This part closes the upper rear of a driverless carrier and holds its signalling units. Heights are from the floor, and x is from the centre plane, seen from outside.

- Fill the space from 182 to 604 mm high. The end face lies 600 mm from the vehicle's middle; the side walls, 1,000 mm apart outside, stop 533 mm from it.
- Each corner faces out at 45° and takes an 86 mm wide panel with M4 screws at ±34 mm, 202 and 502 mm high. The screws must go in from outside, with no hand behind.
- Behind each panel stand a 66 mm round cup at 433 mm and a lamp's nut, 31 mm across its corners, at 235 mm.
- Antenna with a 22 mm neck at x = 170, height 363.
- Speaker behind x = −170, height 363: 70 mm cone, M4 threads on 76 × 76 mm.
- 100 a year, indoors.

One sheet can make the end face and both corners, so the edges between them need no welding or grinding. It is 3 mm S235, laser-cut with all its holes while flat, then bent by 45° at two lines. The corner faces come out 92 mm wide, enough for the 86 mm panels.

The panels' screws can't have loose nuts, and 3 mm gives an M4 thread little hold. Each place gets a 6 mm pilot hole for a weld nut. The cups pass through 70 mm holes and the lamps' nuts through 40 mm holes, so the panels lie flat and their units can be fitted beforehand.

For the speaker, 19 holes of 7 mm lie within a 61 mm circle, inside the cone's 70 mm, with at least 6 mm of steel between them. The antenna has a 22.3 mm hole. The wall is welded to its neighbours and coated with them.

CAD program (build123d, mm):

```python
"""Rear wall, drawn as if it stood at the front: its outside looks to -y, and it is turned half round about z into its place.

The origin is at the vehicle's middle, on the floor.
"""

from build123d import *

SKIN = 3
PLATE = 6
HEAVY = 15
HALF_W, HALF_L, CORNER = 500, 600, 65
DECK_Z = 610
ROOF_Z = DECK_Z - PLATE
NOTCH_Z = 182
EYE_X = 170
EYE_Z = 363
STOP_Z = 433
LAMP_Z = 235
CUP_D = 66
PANEL_TOP = 518
PANEL_SCREW_X = 34
PANEL_SCREW_IN = 16
REAR_PANEL_Z = 186
BUTTON_HOLE = 22.3  # IEC 60947-5-1 mounting hole
SPEAKER_SCREWS = GridLocations(76, 76, 2, 2).local_locations
SIGNS = [(1, -1), (-1, -1), (-1, 1), (1, 1)]  # front right, front left, rear left, rear right
DOWN = (Align.CENTER, Align.CENTER, Align.MAX)
CLEAR = {3: 3.4, 4: 4.5, 5: 5.5, 6: 6.6, 8: 9, 10: 11, 12: 13.5}
NUT_HOLE = {4: 6, 5: 7}


def beside(path, by):
    """The polyline that runs `by` to the left of path."""
    points = [Vector(p) for p in path]
    normals = [(b - a).normalized().rotate(Axis.Z, 90) for a, b in zip(points, points[1:])]
    pairs = zip([normals[0], *normals], [*normals, normals[-1]])
    return [p + (m + n) * (by / (1 + m.dot(n))) for p, (m, n) in zip(points, pairs)]


def folded(path, thickness, plane=Plane.XY, radius=None):
    """Section of a bent sheet that lies to the left of path; the inside radius is one thickness unless given."""
    near, far, radius = [Vector(p) for p in path], beside(path, thickness), radius or thickness
    with BuildSketch(plane) as section:
        Polygon(*near, *far[::-1], align=None)
        for k in range(1, len(path) - 1):
            turns_left = (near[k] - near[k - 1]).cross(near[k + 1] - near[k]).Z > 0
            for corner, outer in ((near[k], turns_left), (far[k], not turns_left)):
                fillet(section.vertices().sort_by_distance(corner)[0], radius + thickness * outer)
    return section.sketch


def holes(plane, places, d, depth=None):
    """Cuts holes of diameter d into the piece in hand, from plane against its normal; without a depth, through a sheet or plate."""
    with Locations(plane), Locations(*places):
        Cylinder(d / 2, depth or 2 * HEAVY, align=DOWN, mode=Mode.SUBTRACT)


def level(z):
    return Plane.XY.offset(z)


def face(origin, normal):
    """An upright face that looks along normal: its x runs to the right as seen from outside, its y up."""
    return Plane(origin, x_dir=Vector(0, 0, 1).cross(Vector(normal)), z_dir=normal)


def about(middle, pattern):
    return [Pos(*middle) * place for place in pattern]


CHAMFERS = [face((x * (HALF_W - CORNER / 2), y * (HALF_L - CORNER / 2), 0), (x, y, 0)) for x, y in SIGNS]
FRONT = face((0, -HALF_L, 0), (0, -1, 0))


def panel_screws(bottom):
    return [(x, z) for x in (-PANEL_SCREW_X, PANEL_SCREW_X) for z in (bottom + PANEL_SCREW_IN, PANEL_TOP - PANEL_SCREW_IN)]


END_WALL = [(-HALF_W, CORNER - HALF_L), (CORNER - HALF_W, -HALF_L), (HALF_W - CORNER, -HALF_L), (HALF_W, CORNER - HALF_L)]


def chamfer_holes(bottom):
    """What a corner panel needs in both chamfers of an end wall."""
    for chamfer_face in CHAMFERS[:2]:
        holes(chamfer_face, [(0, STOP_Z)], CUP_D + 4, SKIN)
        holes(chamfer_face, [(0, LAMP_Z)], 40, SKIN)
        holes(chamfer_face, panel_screws(bottom), NUT_HOLE[4], SKIN)


with BuildPart() as part:
    extrude(folded(END_WALL, SKIN, level(NOTCH_Z)), ROOF_Z - NOTCH_Z)
    chamfer_holes(REAR_PANEL_Z)
    holes(FRONT, [(EYE_X, EYE_Z)], BUTTON_HOLE)
    holes(FRONT, about((-EYE_X, EYE_Z), SPEAKER_SCREWS), CLEAR[4])
    holes(FRONT, about((-EYE_X, EYE_Z), [Pos(), *PolarLocations(14, 6).local_locations, *PolarLocations(27, 12).local_locations]), 7)

result = part.part
```
